This soft tube is the valve of a pool cleaner. Suction round it opens its waist, the rush of water shuts it, and each stop jolts the cleaner forward. Heights are from its seat.

- Seat: flat, 37.7 mm bore, with a 24.3 mm nose 8 mm high in the middle.
- A sleeve, 34.4 mm bore, presses down to height 4. Its bore narrows to 31.8 mm at 127. Side openings 22 mm wide run from 19 to 130, into a 48 mm chamber.
- Outlet pipe: 25 mm outside, starting at 118, with a 25.8 mm bead from 119.5 to 121 and a collar at 132. A ring of 29 mm bore, 5 mm wide, centred at 125, clamps the tube on it.
- The pipe's narrowest area is 317 mm². The open waist must be no larger, or it may stay open.
- Up to 6 m³/h, 0.4 bar, 6 beats a second for 500 hours.
- Chlorine, grit, 0 to 45 °C.
- 40,000 a year.

500 hours at 6 Hz is 10.8 million beats, so fatigue governs the shape. The tube is moulded in soft TPE on two cores that meet at the waist, and stripped off them.

The waist is a slit of 27 x 2.6 mm. Its 57 mm perimeter, pulled round, encloses 258 mm², which leaves room for stretch. At 0.4 bar, with a mean radius of 10.2 mm and a modulus of about 3 MPa, the wall stretches by 0.04 x 10.2 / (2.3 x 3) = 5.9%, and the open waist grows to about 290 mm², 9% under the pipe's 317. A 30 mm slit would enclose 316 mm² unstretched, but grow to 358 mm², 13% over the pipe, and might stay open. The passage on either side narrows with the waist, so that the slit's edges have no dip. Over the wall the waist is 31.6 mm wide, in a sleeve bore of 33.0 mm there. Shut flat it spreads to about 33.1 mm, and the sleeve's side openings give its edges room.

The flexing wall is 2.3 mm thick. Bead and cuff run out into it on long tapers, with no step where a tear could start. Five ribs on each flat side stiffen the outlet.

The 5 mm flange is squeezed to 4 mm on the seat, and three low ridges press 0.2 mm into the sleeve. The cuff's 24.6 mm bore stretches on the pipe, with a groove for its bead and an outside seat for the ring. Fatigue life is still to be tested.

The part in CadQuery (millimetres):

```python
"""Diaphragm. Suction in the chamber pulls the waist open. Even pulled round and stretched, it is the narrowest place in the path, so that the rush of water shuts it"""

import math

import cadquery as cq

DRAFT = 1
FIT = 0.15  # play a side between mouldings
STUB_BORE_R = 18.85
NOSE_LEN = 8
FLANGE_T = 5
BEAD_LEN = 16
DIAPHRAGM_LEN, SKIN, CUFF_LEN, MOUTH_R = 132, 2.3, 15, 12.3
PASSAGE = [(BEAD_LEN, 21.6, 21.2), (30, 21.8, 20.8), (43, 24, 15.5), (56, 26.4, 6.6), (69, 27, 2.6),  # the waist, with room for stretch
           (82, 26.6, 6), (94, 24.4, 14.6), (105, 21.8, 20.6), (116, 21.6, 21.2)]
ROOT_Z = PASSAGE[1][0]
OUTLET_Z = PASSAGE[-2][0]
RIBS, RIB_T, RIB_PITCH, RIB_Z = 5, 2.2, 4.4, 80
RIDGES = 3
RIDGE_PITCH = 3
RIDGE_H = 0.2
RING_W = 5
CUFF_STRETCH = 0.2
INNER_R = 12.5
INNER_BEAD = 0.4
CUFF_R = INNER_R - CUFF_STRETCH + SKIN
RING_Z = DIAPHRAGM_LEN - CUFF_LEN + 8
CARTRIDGE_R = STUB_BORE_R - FIT
BEAD_SEAT_R = 17.2


def rounded(corners, plane="XY"):
    """A closed outline through corners (u, v) or (u, v, radius). The first corner is sharp."""
    points = [cq.Vector(c[0], c[1], 0) for c in corners]
    outline = cq.Workplane(plane).moveTo(points[0].x, points[0].y)
    for i in range(1, len(corners)):
        point = points[i]
        if len(corners[i]) == 2:
            outline = outline.lineTo(point.x, point.y)
            continue
        radius = corners[i][2]
        back = (points[i - 1] - point).normalized()
        ahead = (points[(i + 1) % len(points)] - point).normalized()
        half = back.getAngle(ahead) / 2
        start = point + back * (radius / math.tan(half))
        middle = point + (back + ahead).normalized() * (radius / math.sin(half) - radius)
        end = point + ahead * (radius / math.tan(half))
        outline = outline.lineTo(start.x, start.y).threePointArc((middle.x, middle.y), (end.x, end.y))
    return outline.close()


def section(corners):
    """Half a section through the z axis, revolved."""
    return rounded(corners, "XZ").revolve(360, (0, 0, 0), (0, 1, 0))


def waist(skin):
    """The diaphragm between its beads: round at both ends, pinched flat in the middle."""
    slots = [
        cq.Workplane("XY", origin=(0, 0, z)).slot2D(width + 2 * skin, gap + 2 * skin, 90).val()
        for z, width, gap in PASSAGE
    ]
    return cq.Workplane(obj=cq.Solid.makeLoft(slots))


def diaphragm_bore():
    cuff, bore, sunk = DIAPHRAGM_LEN - CUFF_LEN, INNER_R - CUFF_STRETCH, PASSAGE[0][2] / 2 - 0.6
    groove = [(bore, cuff + 1), (bore + INNER_BEAD, cuff + 2.5), (bore + INNER_BEAD, cuff + 4), (bore, cuff + 5)]
    return (
        waist(0)
        .union(section([(0, 0), (MOUTH_R + 0.8, 0), (MOUTH_R, 1), (MOUTH_R - 0.1, NOSE_LEN + 1, 10), (sunk, ROOT_Z - 4), (0, ROOT_Z - 4)]))
        .union(section([(0, OUTLET_Z + 1), (sunk, OUTLET_Z + 1), *groove, (bore, DIAPHRAGM_LEN - 0.8), (bore + 0.6, DIAPHRAGM_LEN), (0, DIAPHRAGM_LEN)]))
    )


def diaphragm_skin():
    """Bead and cuff run out into the wall that flexes on long tapers, inside and outside, with no step to start a tear."""
    cuff, bead, sunk = DIAPHRAGM_LEN - CUFF_LEN, BEAD_SEAT_R - 0.3, PASSAGE[0][2] / 2 + SKIN - 0.6
    ridge = [(bead, 0), (BEAD_SEAT_R + RIDGE_H, 0.5), (BEAD_SEAT_R + RIDGE_H, 2), (bead, 2.5)]
    ridges = [(r, FLANGE_T + 0.7 + k * RIDGE_PITCH + z, 0.2) for k in range(RIDGES) for r, z in ridge]
    taper = [(bead, BEAD_LEN, 2), (sunk + 1.2, ROOT_Z - 8, 15), (sunk, ROOT_Z), (0, ROOT_Z)]
    below, above = RING_Z - RING_W / 2 - 0.2, RING_Z + RING_W / 2 + 0.2
    ring_seat = [(CUFF_R + 0.6, cuff, 5), (CUFF_R + 0.6, below, 0.3), (CUFF_R, below), (CUFF_R, above), (CUFF_R + 0.2, above + 1), (CUFF_R - 0.2, DIAPHRAGM_LEN)]
    # lengthwise ribs stiffen the outlet side
    slabs = (
        cq.Workplane("YZ", origin=(0, 0, cuff))
        .rarray(RIB_PITCH, 1, RIBS, 1)
        .rect(RIB_T, 2 * (cuff - RIB_Z + 1))
        .extrude(CUFF_R + 1, both=True, taper=DRAFT)
    )
    ribs = section([(0, RIB_Z), (4, RIB_Z), (CUFF_R, RIB_Z + 14, 12), (CUFF_R - 0.3, cuff - 1), (0, cuff - 1)]).intersect(slabs)
    return (
        ribs
        .union(waist(SKIN))
        .union(section([(0, 0), (CARTRIDGE_R, 0, 1), (CARTRIDGE_R, FLANGE_T, 0.2), (bead, FLANGE_T), *ridges, *taper]))
        .union(section([(0, OUTLET_Z - 1), (sunk - 0.2, OUTLET_Z - 1), *ring_seat, (0, DIAPHRAGM_LEN)]))
    )


diaphragm = diaphragm_skin().cut(diaphragm_bore())

result = diaphragm
```
